A sliding lock in a chair must always end up at one of two stops 10 mm apart, never between them. Design the spring that drives it there. It lies on a steel floor between walls 30 mm either side of the middle, and an M3 thread in the floor, 21 mm left of the middle, is yours to use. The slide has a pointed tooth, rounded to 0.8 mm, whose tip runs 7.4 mm above the floor. At the stops the tip stands 6 mm and 16 mm right of the middle. Two runners on the slide, 13 mm apart, pass either side of your part, almost down to the floor. A hand should feel a clear snap at no more than 25 N. The housing is greased and indoors, and we build 20,000 a year.

A single leaf with a hump halfway between the stops does it. The hump peaks 11 mm right of the middle, 10.8 mm above the floor, so the tooth has to press it down 3.4 mm to pass. Its flanks fall at 40 degrees and reach beyond both stops. At either stop the tooth still holds a flank down by more than 0.5 mm, which keeps the slide pushed home.

The strip is hard spring steel, 0.6 mm thick and 12 mm wide, which fits between the runners. About 28 mm is free between the flat foot and the hump. It pushes up with some 20 N at the peak, and on 40 degree flanks the hand feels less than that. The bending stress is near 800 MPa, which is why it must be hardened strip.

It is stamped and bent to an inside radius of 3.6 mm, six thicknesses, so that the hard strip doesn't crack. One 3.2 mm hole takes the screw.

CAD program (CadQuery, mm):

```python
"""Detent spring. A leaf with a sharp hump: either flank of it, pressed down by 0.5, drives the lock's tooth to its stop."""

import math

import cadquery as cq

LOCK_HUMP_X = 11
DETENT_T, DETENT_W, DETENT_R, DETENT_SCREW_X, DETENT_SCREW_D = 0.6, 12, 3.6, -21, 3
DETENT_BENDS, DETENT_TAIL = [(9.5, 15), (20, 25), (5, -80)], 4.5  # each a straight, then an angle

x, z, way = 0, 0, 0
middle = cq.Workplane("XZ", origin=(0, 0, DETENT_T / 2))
for length, angle in DETENT_BENDS:
    x, z = x + length * math.cos(way), z + length * math.sin(way)
    turn = math.radians(angle)
    radius = math.copysign(DETENT_R + DETENT_T / 2, angle)
    bend_middle, bend_end = [
        (
            x + radius * (math.sin(way + a) - math.sin(way)),
            z + radius * (math.cos(way) - math.cos(way + a)),
        )
        for a in (turn / 2, turn)
    ]
    middle = middle.lineTo(x, z).threePointArc(bend_middle, bend_end)
    (x, z), way = bend_end, way + turn
middle = middle.line(DETENT_TAIL * math.cos(way), DETENT_TAIL * math.sin(way)).wire()

leaf = (
    cq.Workplane("YZ", origin=(0, 0, DETENT_T / 2))
    .rect(DETENT_W, DETENT_T)
    .sweep(middle)
    .translate((LOCK_HUMP_X - bend_middle[0], 0, 0))
)
screw_hole = (
    cq.Workplane("XY", origin=(DETENT_SCREW_X, 0, 0))
    .circle(DETENT_SCREW_D / 2 + 0.1)
    .extrude(DETENT_T)
)

result = leaf.cut(screw_hole)
```
